When a jack is put away, its two handle tubes lie side by side, and one of these at each end keeps them together. The tubes are 18 and 14 mm across with 1.8 mm walls, both 145 mm long, their ends level. Slots and notches reach up to 8.3 mm in from the ends and have sharp edges that should be covered. A peg stands out of the smaller tube, its centre 25 mm from one end. The pair with its holders may be 165 mm long. People push the holders on and pull them off by hand, in frost as well as summer heat. Two go with each jack, so 100,000 a year.

Pushing on by hand and gripping without a clip calls for something soft, so the holder is a twin ring in TPE, injection moulded in one shot.

Each ring is 0.5 mm smaller than its tube: 17.5 and 13.5 mm. That stretches the rubber by 3 to 4%, enough to hold and easy to pull off. The centres are 18.5 mm apart, where the two walls just merge into one piece.

The holder is 13 mm long. The tubes enter by 11 mm, which covers the 8.3 mm slots and stays well short of the peg. The last 2 mm is a lip that reaches 1.3 mm inwards over each tube's end; it stops the tube and hides most of the cut edge. The middle stays open, which saves material and lets air out. The mould parts at the open end.

The model, in OpenSCAD:

```openscad
// Handle holder. Twin ring; its lips cover the tube ends, which stand on z = 0.

$fn = 96;

LARGE_D = 18;
SMALL_D = 14;
HOLDER_L = 13;
HOLDER_T = 1.5;
HOLDER_LIP = 2;
HOLDER_LIP_W = 1.3;
HOLDER_PITCH = 18.5;
HOLDER_GRIP = 0.5;
HOLDER_FILLET = 0.8;
eps = 0.01;

rings = [[0, LARGE_D], [HOLDER_PITCH, SMALL_D]];

module outline() {
    offset(r = -HOLDER_FILLET)
        offset(delta = HOLDER_FILLET)
            for (ring = rings)
                translate([ring[0], 0])
                    circle(r = ring[1] / 2 + HOLDER_T);
}

module holder() {
    difference() {
        translate([0, 0, -HOLDER_LIP])
            linear_extrude(HOLDER_L)
                outline();

        for (ring = rings)
            translate([ring[0], 0, 0]) {
                cylinder(h = HOLDER_L, d = ring[1] - HOLDER_GRIP);
                translate([0, 0, -HOLDER_LIP - eps])
                    cylinder(h = HOLDER_LIP + 2 * eps, r = ring[1] / 2 - HOLDER_LIP_W);
            }
    }
}

holder();
```
